Turned by a plastic knob at up to 1 N m, this piece presses a loose pad on a cabinet panel with 800 N. It works in an M8 x 1.25 thread, cut on a 6.8 mm core, in a plate 8 mm thick, bored out to 8.2 mm over its top 1.5 mm to take the thread's run-out; 47.5 mm below the plate's top face lies the fixed jaw, and panels of 10 to 30 mm rest on that. The pad is a dome 5.3 mm high with a flat crown 6.4 mm across and a 4.5 mm hole through its 1.2 mm wall; it must stay on when the clamp opens, swivel freely and never let this piece touch the panel. It can only be fitted from above, before the pad, and 10,000 a year are needed for damp sites.

It is 39 mm from collar to shoulder, so with the collar down on the plate about 3 mm is left under the pad, well below the thinnest panel.

C10C steel suits cold heading and thread rolling at this volume, and zinc plating covers the damp. The 800 N is only about 27 MPa at the thinnest solid section, the 6.2 mm neck.

The tip has to pass a 6.8 mm core, so the neck is 6.2 mm across. Its end is the shoulder that turns on the pad's crown. Below it a 4.2 mm spigot enters the hole. The spigot is drilled 3.2 mm, which leaves a 0.5 mm wall that a punch can flare to 5.6 mm once the pad is on. That is wider than the hole and leaves 0.3 mm of float. The flare ends 2.3 mm below the shoulder, inside the dome and about 3 mm clear of the panel.

At the top, a 10 mm collar carries a hexagon, 13 mm across flats and 4 mm high, for the knob to grip.

The part in CadQuery (millimetres):

```python
"""Clamp screw. The spigot's hollow end is flared inside the swivel pad; before that it is a plain tube."""

from math import cos, pi, radians, tan
import cadquery as cq

screw_d = 8
point = 0.9
collar_d = 10
head_af, head_height, head_z = 13, 4, 6.2  # hexagon buried in the knob
clamp_length, neck_d, neck_length = 39, 6.2, 1.2
spigot_d, pad_hole, pad_float = 4.2, 4.5, 0.3
flare_d, flare_bore, flare_wall, drill_angle = 5.6, 3.2, 0.4, 118  # the spigot's hollow end
punch_angle = 90  # point of the punch that flares it
pad_thick = 1.2
spigot_length = pad_float + pad_thick - (pad_hole - spigot_d) / 2
punch_reach = flare_bore / 2 / tan(radians(punch_angle / 2))  # from the flare's root to the punch's point


def screw_head():
    """Collar and hexagon."""
    return (
        cq.Workplane("XY")
        .circle(collar_d / 2)
        .extrude(head_z)
        .union(
            cq.Workplane("XY", origin=(0, 0, head_z))
            .polygon(6, head_af / cos(radians(30)))
            .extrude(head_height)
        )
    )


flared = True

root = -clamp_length - spigot_length
reach, lip = (flare_d - spigot_d) / 2, flare_wall * cos(radians(45))
flare = (
    cq.Workplane("XZ")
    .polyline([
        (flare_bore / 2, root),
        (flare_d / 2 - lip, root - reach - lip),
        (flare_d / 2, root - reach),
        (spigot_d / 2, root),
    ])
    .close()
    .revolve(360, (0, 0, 0), (0, 1, 0))
)

# Drilled past the root: the punch's point bottoms just as the flare is whole, which leaves the pad its float
drill_point = flare_bore / 2 / tan(radians(drill_angle / 2))
drill = (
    cq.Workplane("XZ")
    .polyline([
        (0, root),
        (flare_bore / 2, root),
        (flare_bore / 2, root + punch_reach - drill_point),
        (0, root + punch_reach),
    ])
    .close()
    .revolve(360, (0, 0, 0), (0, 1, 0))
)

screw = (
    cq.Workplane("XY")
    .circle(screw_d / 2)
    .extrude(-(clamp_length - neck_length))
    .faces("<Z")
    .edges()
    .chamfer(point)
    .union(cq.Workplane("XY").circle(neck_d / 2).extrude(-clamp_length))
    .union(cq.Workplane("XY").circle(spigot_d / 2).extrude(root))
    .union(screw_head())
    .cut(drill)
)

if flared:
    screw = screw.union(flare)
else:
    tube_area = pi * (spigot_d**2 - flare_bore**2) / 4
    screw = screw.union(
        cq.Workplane("XY", origin=(0, 0, root))
        .circle(spigot_d / 2)
        .circle(flare_bore / 2)
        .extrude(-flare.val().Volume() / tube_area)
    )

result = screw
```
